On each side of a goods carrier, between the wheels, a service opening in the wall needs a cover that a fitter can take off. Datum: the wall's outer face, midway between the axles, heights from the ground, mm.

- Opening: 136 wide from height 315 to 438, narrowing to 122 at 294.
- Fixing points: M6, 100 each side at height 385 and 78 each side at 280. Each screw clamps a steel sleeve of 12 outside diameter, which stands 3.2 out from the wall, under a washer of 22.
- Tyres: radius 240, centres 351 fore and aft at height 240, from 13 to 191 out. The cover may not stand out past them.
- Fender above, from height 501.
- Sun, mud thrown by the tyres, hosing, -10 to 40 °C.
- The left and right openings are alike; 600 a year in all.

ASA keeps its colour in sunlight without paint, and at 600 a year one mould is worth having. The shape is the same fore and aft, so the same moulding, turned round, serves both sides.

It is an open-backed shell with 3 mm walls. The sides lean by at least 1.4 degrees so that it leaves the tool straight outward. It is 172 wide at its broadest, which covers the opening, and narrows to 60 at the foot. It stands 147 out, inside the tyres' 191. The top slopes down and outward, so mud and water run off.

Four ears, 24 wide, reach past the shell to the fixing points, where a hex key has a straight way in. Their holes are 13 for the 12 sleeves: the plastic can grow and shrink while the screws stay tight on steel. The sloping outer face has a panel sunk by 3.

CAD program (CadQuery, mm):

```python
"""Side pod, in its place on the left side. X runs outward from the carrier's middle, so the wall's outer face is x = 290; Y runs aft from midway between the axles, and Z up from the ground."""

import math
import cadquery as cq


def tan(degrees):
    return math.tan(math.radians(degrees))


WALL_X = 290
ARCH_Z = 447
SLEEVE_HOLE = 13
POD_W, POD_FOOT_W, POD_WALL, POD_R, POD_DRAFT = 172, 60, 3, 4, 1.5
POD = [(WALL_X, ARCH_Z + 1), (321, ARCH_Z), (437, 397), (437, 361), (391, 182)]  # x, z round its side
POD_PANEL, POD_PANEL_DEPTH, POD_PANEL_SLOPE = 13, 3, 45  # border, depth and edge of the sunk panel
POD_SCREWS, POD_EAR = [(s * y, z) for s in (-1, 1) for y, z in ((100, 385), (78, 280))], 24
MOTOR_Z = 347.5
AFT = cq.Vector(0, 1, 0)


def both_sides(half):
    return [*half, *((-x, y) for x, y in reversed(half))]


def beside(points, distance):
    """The corners of the closed line that runs so far to the left of the given one."""
    corners = [cq.Vector(*p) for p in points]
    ends = zip(corners, corners[1:] + corners[:1])
    normals = [cq.Vector(0, 0, 1).cross((b - a).normalized()) for a, b in ends]
    pairs = zip(normals[-1:] + normals[:-1], normals)
    return [(p + (m + n) * (distance / (1 + m.dot(n)))).toTuple()[:2] for p, (m, n) in zip(corners, pairs)]


def swell(plane, corners, height, depth, slope):
    """A raised pad with sloping sides on corners that run anticlockwise, or what lies so deep under it; it reaches 1 below the plane."""
    low, high = [beside(corners, h / tan(slope) + depth * tan(slope / 2)) for h in (-1, height)]
    return (
        cq.Workplane(plane)
        .workplane(offset=-1)
        .polyline(low)
        .close()
        .workplane(offset=height + 1)
        .polyline(high)
        .close()
        .loft(ruled=True)
    )


def facet(a, b, c, inside):
    """The plane through three corners, facing out."""
    a, b, c = cq.Vector(*a), cq.Vector(*b), cq.Vector(*c)
    normal = (b - a).cross(c - a)
    return cq.Plane(a, b - a, normal if normal.dot(a - cq.Vector(*inside)) > 0 else -normal)


def faceted(facets, depth, radius):
    """The body inside the facets with its edges rounded, or what lies so deep under its face."""
    core = cq.Workplane("XY").box(1400, 2000, 1600)
    for plane in facets:
        core = core.cut(
            cq.Workplane(plane).workplane(offset=-radius).box(4000, 4000, 4000, centered=(True, True, False))
        )
    core = core.solids()
    return core.shell(radius - depth).union(core)


WELL = cq.Plane.named("YZ", origin=(WALL_X, 0, 0))


def pod_form(depth):
    """The side pod as a solid: its outside, or its hollow at depth POD_WALL."""
    inside, lean = (WALL_X + 30, 0, MOTOR_Z), tan(POD_DRAFT)
    (knee_x, knee_z), (foot_x, foot_z) = POD[-2:]
    rim = [*POD, (WALL_X, foot_z - (foot_x - WALL_X) * lean)]
    around = [facet((a[0], 0, a[1]), (b[0], 0, b[1]), (a[0], 1, a[1]), inside) for a, b in zip(rim, rim[1:])]
    knee_y = POD_W / 2 - (knee_x - WALL_X) * lean
    sides = [
        facet((knee_x, s * knee_y, knee_z), (WALL_X, s * POD_W / 2, knee_z), (x, s * y, z), inside)
        for s in (-1, 1)
        for x, y, z in ((WALL_X, POD_W / 2, ARCH_Z), (foot_x, POD_FOOT_W / 2, foot_z))
    ]
    inward = -around[3].zDir
    slope = cq.Plane(cq.Vector(knee_x, 0, knee_z) + inward * depth, AFT, inward)
    panel = beside(both_sides([(knee_y, 0), (POD_FOOT_W / 2, math.dist(POD[-2], POD[-1]))]), POD_PANEL)
    return (
        faceted([*around, *sides], depth, POD_R)
        .intersect(cq.Workplane(WELL).box(4000, 4000, 4000, centered=(True, True, False)))
        .cut(swell(slope, panel, POD_PANEL_DEPTH, -depth, POD_PANEL_SLOPE))
    )


def pod_ears():
    ears = cq.Workplane(WELL)
    for y, z in POD_SCREWS[2:]:
        ears = ears.moveTo(0, z).slot2D(2 * y + POD_EAR, POD_EAR)
    return ears.pushPoints(POD_SCREWS).circle(SLEEVE_HOLE / 2).extrude(POD_WALL)


result = pod_form(0).union(pod_ears()).cut(pod_form(POD_WALL))
```
